Between the lithium cell of a toy quadcopter and the circuit board above it there is a gap of 1.55 mm. Something has to fill it, hold the cell down in flight and in falls, and join the two so that they go into the body as one unit, without wet glue.

Datum: craft centre, rear at +y. The cell's top is 16 mm wide, from y = -9.5 to 7.5, with its long edges rounded at 2.5 mm. With age it swells by 0.7 mm, and must not be pressed hard then. The board's underside carries low components. A switch's terminals begin at y = 7.0, and the cell's leads pass up at x = ±8.5; keep clear of both. One per craft, 200,000 a year.

A gap that shrinks from 1.55 to 0.85 mm calls for something soft, so the pad is foam with adhesive on both faces, which also joins cell and board. It is die cut from tape, a cheap step for a flat shape.

At 2 mm thick it is squeezed by 0.45 mm when new, enough to keep the cell on its floor. When the cell has swollen it is still not solid, at a little over 40 % of its free thickness. The foam sinks in round the low components.

It measures 12.5 x 15.5 mm with 1.5 mm corners. That covers nearly all of the cell's flat top and spreads the pressure. Set 1 mm forward of the centre, it ends at y = 6.75, short of the switch's terminals, and leaves more than 1.5 mm beside it for each lead.

The model, in CadQuery:

```python
"""Cell pad at its free thickness, drawn about its own centre, which lies at y = -1 in the craft; z = 0 is the face on the cell."""

import cadquery as cq

PAD_L, PAD_W, PAD_T, PAD_CORNER = 15.5, 12.5, 2, 1.5

result = (
    cq.Workplane("XY")
    .rect(PAD_W, PAD_L)
    .extrude(PAD_T)
    .edges("|Z")
    .fillet(PAD_CORNER)
)
```
